- This layer bonds the solar cells of a PV module to its front glass, and sunlight reaches the cells through it.
- Glass: 2166 x 1297 mm, corners rounded to 2 mm.
- Cells: 0.18 mm thick, with 0.3 mm copper wires soldered on their faces. At the string ends these wires lie on copper ribbons 0.35 mm thick, centred on the cells' mid-plane. From the cells' mid-plane rearward, another layer does the bonding.
- All current leaves through the rear.
- The nearest live copper lies 11.2 mm inside the glass edge. At 1500 V DC, at least 10.4 mm of bonded joint must surround it.
- The stack is laminated under vacuum at 145 °C, then spends 25 years outdoors at -40 to +85 °C.
- 500,000 a year.

The layer has to flow round cells and wires once, then stay put. I use clear, uncured EPDM film: it softens and cures in the laminator, so it does not flow again at 85 °C.

The wires set the thickness. Half a ribbon plus one wire reaches 0.175 + 0.3 = 0.475 mm from the mid-plane. A 0.5 mm film just covers that; a 0.4 mm film would let the wires touch the glass.

The outline is the glass's own, 2166 x 1297 mm with 2 mm corners. Stopping the film even 1 mm short would cut the bonded joint round live copper from 11.2 to 10.2 mm, below the limit.

Nothing passes through to the front, so the sheet has no slots. It is cut off the roll 10 mm oversize all round and trimmed to the glass after lamination.

The model, in build123d:

```python
"""Front encapsulant."""

from build123d import *

WIDTH, HEIGHT = 1303, 2172
CELL_W = 210
COLUMN_GAP = 1.5
COLUMN_PITCH = CELL_W + COLUMN_GAP
RISER_X = 9  # each ribbon ends this far from the middle of a column gap
FILM_T = 0.5
GLASS_IN = 3
GLASS_R = 2
GLASS_W, GLASS_H = WIDTH - 2 * GLASS_IN, HEIGHT - 2 * GLASS_IN
PASS_L, PASS_W = 12, 3  # slots that let the ribbons out
BOX_PITCH = 2 * COLUMN_PITCH


def ribbon_passes(boxes=1):
    with BuildSketch() as slots, GridLocations(BOX_PITCH, 0, boxes, 1), GridLocations(2 * RISER_X, 0, 2, 1):
        SlotOverall(PASS_L, PASS_W, rotation=90)
    return slots.sketch


thickness = FILM_T
pierced = False

with BuildPart() as part:
    with BuildSketch():
        RectangleRounded(GLASS_W, GLASS_H, GLASS_R)
        if pierced:
            add(ribbon_passes(3), mode=Mode.SUBTRACT)
    extrude(amount=thickness)

result = part.part
```
